Between a humid chamber at 37 °C and its glass door, one ring has to seal the gap to the cabinet's front frame and the gap to the pane. The chamber's mouth is 643 x 700 mm inside with 20 mm corners, in 0.8 mm sheet, and ends 5 mm behind the frame's front face. The frame is 1.5 mm thick, and its edge lies 2 mm outside the chamber's inner face. When latched, the pane's back stands 7 mm in front of the frame; the pane is 676 x 734 mm and may bow by 2.2 mm. The latch should need no more than 20 N. The ring meets water and 70 % ethanol daily, and 3,000 are made a year.

Silicone stands heat, water and ethanol and stays soft, so the whole ring is moulded in it as one piece without joints.

Two grooves hold it. One, 6 mm deep, slips over the chamber's edge. A bead in it stands 0.4 mm into the sheet's place, on a leg 2 mm thick. Nothing backs this leg, so it bends aside by nearly the whole 0.4 mm and the bead is hardly squeezed. With silicone of 2 MPa and the bead 4.5 mm from the groove's bottom, it presses on the sheet with 3 x 2 x (2³ / 12) x 0.4 / 4.5³ = 0.018 N per mm. That is light, but it seals against vapour and drips, as the chamber is vented and holds no pressure. The other groove grips the frame's edge, with 8 mm of overlap in front and 5 mm behind.

The pane's bow rules out a solid bead, which would need far more than 20 N to follow it. A slanting lip, 2.1 mm thick at its root and 1.5 mm at its tip, reaches 10 mm in front of the frame. The pane bends it back by 3 mm, more than the bow. The lip ends 12.5 mm outside the mouth, and about 14 mm when bent, which leaves some 2 mm of glass beyond it.

CAD program (CadQuery, mm):

```python
"""Opening gasket."""

import cadquery as cq

FRAME_T = 1.5
S = 0.8
CH_W = 643
CH_H = 700
CH_R = 20
CH_Y = 5
GLASS = (676, 734, 5)
GLASS_Y = -12
SQUEEZE = 3                                  # of the gasket's lip: more than a toughened pane may bow


def ring(section):
    """A section (outward from the chamber's face, forward from the frame) carried round the opening."""
    x, y = CH_W / 2, CH_H / 2
    opening = (
        cq.Workplane("XY")
        .moveTo(x, y - CH_R)
        .lineTo(x, CH_R - y)
        .tangentArcPoint((x - CH_R, -y), relative=False)
        .lineTo(CH_R - x, -y)
        .tangentArcPoint((-x, CH_R - y), relative=False)
        .lineTo(-x, y - CH_R)
        .tangentArcPoint((CH_R - x, y), relative=False)
        .lineTo(x - CH_R, y)
        .tangentArcPoint((x, y - CH_R), relative=False)
        .close()
    )
    return (
        cq.Workplane("XZ", origin=(x, y - CH_R, 0))
        .polyline(section)
        .close()
        .sweep(opening)
    )


tip = SQUEEZE - GLASS_Y - GLASS[2]

result = ring([(-2, -11), (0, -11), (0.4, -9.5), (0, -8), (0, -CH_Y), (S, -CH_Y), (S, -11), (2.6, -11), (2.6, -3.5), (7, -3.5), (7, -FRAME_T), (2, -FRAME_T), (2, 0),
             (10, 0), (10, 1.5), (2, 1.5), (12.5, tip - 1.2), (12.5, tip), (11.6, tip), (-2, 1.5)])
```
